- The upper half of a hollow ball ornament on top of a cage.
- Datum: the rim of the lower half, a thin round cup that opens upward, 18.9 mm in outside diameter at its edge.
- The cap closes this cup and stays fast to it. The seam should look deliberate.
- A 1.5 mm upright wire runs through the middle and out at the top, where it must not rattle. It starts to bend into a loop 11.2 mm above the datum, so the cap must end below that.
- A carrying ring of 1.5 mm wire hangs from the loop and drops against the cap when let go.
- Cage weight passes through the wire, not the cap.
- Indoors; 1,000 needed yearly.

A round hollow shape at a thousand a year suits spinning: one turned former and no press dies. Brass C260 spins readily and takes soft solder. The wall is 0.4 mm, enough for a small dome that only meets a falling ring.

The inside never narrows toward the mouth, so the cap slides straight off the former. From a small flat at the top it swells to 8.4 mm radius, then steps out to 9.5 mm at the mouth. That step laps 0.8 mm over the cup's edge with a few hundredths of clearance, which centres the halves and draws solder in. From outside it reads as a belt round the ball.

The top stands 9.6 mm above the cup's rim, 1.6 mm short of the wire's bend. Its flat has a 1.6 mm hole, so the wire passes with 0.1 mm to spare. Soft solder then fills this gap and holds the wire, so that it cannot rattle.

CAD program (CadQuery, mm):

```python
"""Finial cap, drawn upside down: z = 0 is the inner face of its flat, 9.2 mm above the cup's rim, and +Z points down to the mouth."""

import math

import cadquery as cq

SHELL_T = 0.4
SHELL_BEND = 1.2
FINIAL_CAP = [(0, 0), (2.2, 0), (5.4, 1.5), (7.6, 4.4), (8.4, 7.6), (9.4, 8.7), (9.5, 10)]
EYE_HOLE = 1.6


def normal(direction):
    """Unit vector pointing out of the cap, square to a direction along the profile."""
    return cq.Vector(direction.y, -direction.x).normalized()


def mandrel(profile, thickness):
    """Start, bends (arc start, middle, end) and end of the profile, moved out by thickness."""
    points = [cq.Vector(*p) for p in profile]
    bends = []
    for a, b, c in zip(points, points[1:], points[2:]):
        u, v = (b - a).normalized(), (c - b).normalized()
        setback = SHELL_BEND * math.tan(u.getAngle(v) / 2)
        radius = math.copysign(SHELL_BEND, u.cross(v).z)
        first, last = b - u * setback, b + v * setback
        center = first - normal(u) * radius
        middle = center + normal(u + v) * radius
        bends.append(
            [
                (p + normal(d) * thickness).toTuple()[:2]
                for p, d in ((first, u), (middle, u + v), (last, v))
            ]
        )
    start = points[0] + normal(points[1] - points[0]) * thickness
    end = points[-1] + normal(points[-1] - points[-2]) * thickness
    return start.toTuple()[:2], bends, end.toTuple()[:2]


profile = FINIAL_CAP

inside_start, inside_bends, inside_end = mandrel(profile, 0)
outside_start, outside_bends, outside_end = mandrel(profile, SHELL_T)

section = cq.Workplane("XZ").moveTo(*inside_start)
for first, middle, last in inside_bends:
    section = section.lineTo(*first).threePointArc(middle, last)
section = section.lineTo(*inside_end).lineTo(*outside_end)
for first, middle, last in reversed(outside_bends):
    section = section.lineTo(*last).threePointArc(middle, first)
section = section.lineTo(*outside_start).close()

shell = section.revolve(360, (0, 0), (0, 1))
shell = shell.cut(cq.Workplane("XY", origin=(0, 0, -1)).circle(EYE_HOLE / 2).extrude(2))

result = shell
```
